An air cylinder on a leak test fixture presses a seal onto a hose end. Its support decides whether the seal arrives on line: 0.35 mm sideways is all the hose end forgives, and the rod has no other guide.

Datum: base plate under the cylinder's axis, x against the push. The axis is 25 mm up. The body lies flat, 32 wide, 20 high and 50 long, from x -22.5 to 27.5. At full stroke the seal's face stands 61.5 mm in front of it, at x -84. Two M4 screws pass down through it at (-15.5,±9) and come out 10.5 mm below. Along its underside runs an empty groove, whose mouth spans y 9.1 to 12.1 and which is 5 deep.

The push is 100 N. The plate has M4 threads, 10.5 deep, at (-22.5,±12) and (19,0), and 4 mm dowels, 6 proud, at (-4,0) and (9,-9). Each fixture takes two, so 40 a year.

Clearance holes alone would let the cylinder skew, so I use the groove in its underside. A rib 2.95 wide, 2.5 high and 34 long keys into the 3 mm mouth with 0.05 mm of play. Two reamed dowel holes carry that line down to the plate. At the seal, 73 mm ahead of the rib, the rib's play grows to 0.13 mm. The dowel holes have 0.03 mm of play over a pitch of only 15.8 mm, which adds 0.16 there. Together that is about 0.3 of the 0.35 mm. The rod's own play, 0.02 mm each way at the front of its bush and 0.04 at the back of the piston, 22 mm behind, adds 0.19 at the seal. At worst that makes 0.13 + 0.16 + 0.19 = 0.48 mm, which misses the 0.35. So the seal must be centred on a hose end, rod out and held midway in its play, before the cylinder's screws are tightened: the rib's play can then take back 0.13 of the dowels' 0.16, which leaves 0.03 + 0.19 = 0.22 mm.

The block is 55 × 34 × 15, which puts the axis at 15 + 10 = 25. It is milled from 6061 and anodised. Dowel holes are cut from below, rib and screw holes from above.

The reaction of 100 N at 25 mm tips the block about its rear edge with 2.5 N·m. The two front screws hold it from 50 mm away, so they share only about 50 N.

The cylinder covers the block, so the three plate screws go in first. Their heads sink into bores 6 deep, 2 mm below the face, and a 16 mm screw leaves 7 mm of thread in the plate. The cylinder's own screws have M4 threads through the full height.

The part in CadQuery (millimetres):

```python
"""Connector riser."""

import math
import cadquery as cq

CLEAR = {3: 3.4, 4: 4.5, 5: 5.5, 8: 9}
COUNTERBORE = {4: 8, 5: 9.5}
POINT = 140  # drill point
LEAD_IN = 0.5
DOWEL_SLIP = 4.03
DOWEL_PILOT = 3.8
DOWEL_REAM, DOWEL_DRILL = 7, 8  # depths in the blocks
CYL_DEAD = 30
CYL_HOLE_END = 7
CYL_FLAT_HOLES = 18
SENSOR_GROOVE = (9.1, 12.1)  # the lips of its mouth, from the cylinder's axis
RIB_H, RIB_PLAY, RIB_LEAD_IN = 2.5, 0.05, 0.4  # a rib on each riser sets its cylinders in line
CONNECTOR_STROKE = 20
RISER_L, RISER_W, RISER_H, RISER_R = 55, 34, 15, 4
RISER_SCREWS, RISER_BORE_DEEP = [(-22.5, -12), (-22.5, 12), (19, 0)], 6
RISER_DOWELS = [(-4, 0), (9, -9)]
RISER_RIB = (-11, 23)  # its ends; it keys into a sensor groove under the cylinder; its play alone lets the seal stray 0.13, and the dowels' play comes on top
RISER_TAPS = [(RISER_L / 2 - CYL_DEAD - CONNECTOR_STROKE + CYL_HOLE_END, side * CYL_FLAT_HOLES / 2) for side in (-1, 1)]


def dowel_hole():
    """The cutter for a dowel hole that goes up from z = 0."""
    slip, pilot = DOWEL_SLIP / 2, DOWEL_PILOT / 2
    tip = DOWEL_DRILL + pilot / math.tan(math.radians(POINT / 2))
    return (
        cq.Workplane("XZ")
        .polyline([
            (0, 0),
            (slip + LEAD_IN, 0),
            (slip, LEAD_IN),
            (slip, DOWEL_REAM),
            (pilot, DOWEL_REAM),
            (pilot, DOWEL_DRILL),
            (0, tip),
        ])
        .close()
        .revolve(360, (0, 0), (0, 1))
    )


def rib(x0, x1, y0, y1, z):
    """A locating rib on the face at height z, with its lead-in."""
    return (
        cq.Workplane("XY", origin=(0, 0, z))
        .moveTo((x0 + x1) / 2, (y0 + y1) / 2)
        .rect(x1 - x0, y1 - y0)
        .extrude(RIB_H)
        .faces(">Z")
        .edges()
        .chamfer(RIB_LEAD_IN)
    )


riser = (
    cq.Workplane("XY")
    .rect(RISER_L, RISER_W)
    .extrude(RISER_H)
    .edges("|Z")
    .fillet(RISER_R)
    .faces(">Z")
    .workplane(origin=(0, 0, 0))
    .pushPoints(RISER_SCREWS)
    .cboreHole(CLEAR[4], COUNTERBORE[4], RISER_BORE_DEEP)
    .faces(">Z")
    .workplane(origin=(0, 0, 0))
    .pushPoints(RISER_TAPS)
    .hole(4)
)
riser = riser.union(rib(*RISER_RIB, SENSOR_GROOVE[0] + RIB_PLAY / 2, SENSOR_GROOVE[1] - RIB_PLAY / 2, RISER_H))
for x, y in RISER_DOWELS:
    riser = riser.cut(dowel_hole().translate((x, y, 0)))

result = riser
```
